Between the two body plates of a small walking robot, at nose and tail, a miniature toggle switch needs a firm seat against the push of a finger. The plates' inner faces are 29 mm apart, and that gap is set by servos which must stay clamped. Each plate is 2 mm thick. From the switch's axis, midway between them, the upper one has two slots at ±13.5 mm and the lower one a single slot at 0, all 8.4 mm wide and 6.4 mm deep from front to back. The switch has a 6 mm threaded bush, 10 mm long, with a 2.6 mm nut, and a body 8 x 13 mm behind. Down must always mean off. Ten are needed a year, for dry indoor use.

Closing the plates can hold this part without a screw, so it is a block with tenons: two above and one below, 8 mm wide and 6 mm thick. The uneven count stops it from going in upside down, which would reverse the switch.

The tenons set only the panel. In a plain round hole the switch could still be fitted half a turn round, or turn if its nut slackens, and down might then mean on. So the back has an upright pocket for the switch's body, 8.4 mm wide, 13.4 mm high and 1 mm deep, which stops the turning. The body still fits the pocket either way up, so each switch is tried once it is wired, with the robot's feet off the ground: lever down must cut the power.

The body is 40 mm wide but only 28.6 mm high. The 0.4 mm left at the top lets the plates seat on the servos and not on the plastic. At 6 mm thick, less the pocket's 1 mm, it leaves 5 mm of the bush for the 2.6 mm nut. The bush's hole is 6.4 mm.

It is printed in ABS, lying on its front face with the pocket up, where every wall is plain and upright and needs no support. The tenons' ends have 0.4 mm chamfers to find their slots. The lower corners are rounded by 13 mm.

The part in build123d (millimetres):

```python
"""Switch panel. Stands between the plates at nose and tail, trapped by its tenons."""

from build123d import *

FLANGE_Z = 14.5
PLATE_T = 2
PANEL_W = 40
PANEL_T = 6
PANEL_R = 13
TENON_X, TENON_W, TENON_PLAY = 13.5, 8, 0.4
SWITCH_BUSH_D = 6
SWITCH_W, SWITCH_H = 8, 13
POCKET_PLAY, POCKET_DEPTH = 0.4, 1


def both_sides(half):
    """A closed outline from its right half."""
    return half + [(-x, *rest) for x, *rest in reversed(half) if x]


def outline(points, radius=0):
    """A polygon with rounded corners; a third number on a point is that corner's own radius."""
    if sum(a[0] * b[1] - b[0] * a[1] for a, b in zip(points, points[1:] + points[:1])) < 0:
        points = points[::-1]
    with BuildSketch() as shape:
        Polygon(*[p[:2] for p in points], align=None)
        for x, y, r, *_ in [(*p, radius) for p in points]:
            if r:
                fillet(shape.vertices().sort_by_distance((x, y, 0))[0], r)
    return shape.sketch


shield = outline(both_sides([(PANEL_W / 2, -FLANGE_Z), (PANEL_W / 2, FLANGE_Z - TENON_PLAY)]))
with BuildPart() as panel:
    with BuildSketch() as face:
        add(shield)
        fillet(face.vertices().group_by(Axis.Y)[0], PANEL_R)
        with Locations((TENON_X, FLANGE_Z), (-TENON_X, FLANGE_Z), (0, -FLANGE_Z)):
            Rectangle(TENON_W, 2 * PLATE_T)
        ends = face.vertices().group_by(Axis.Y)
        chamfer(ends[0] + ends[-1], 0.4)
        Circle(SWITCH_BUSH_D / 2 + 0.2, mode=Mode.SUBTRACT)
    extrude(amount=PANEL_T)
    with BuildSketch():  # the pocket in the back, z = 0, keeps the switch from turning
        Rectangle(SWITCH_W + POCKET_PLAY, SWITCH_H + POCKET_PLAY)
    extrude(amount=POCKET_DEPTH, mode=Mode.SUBTRACT)

result = panel.part
```
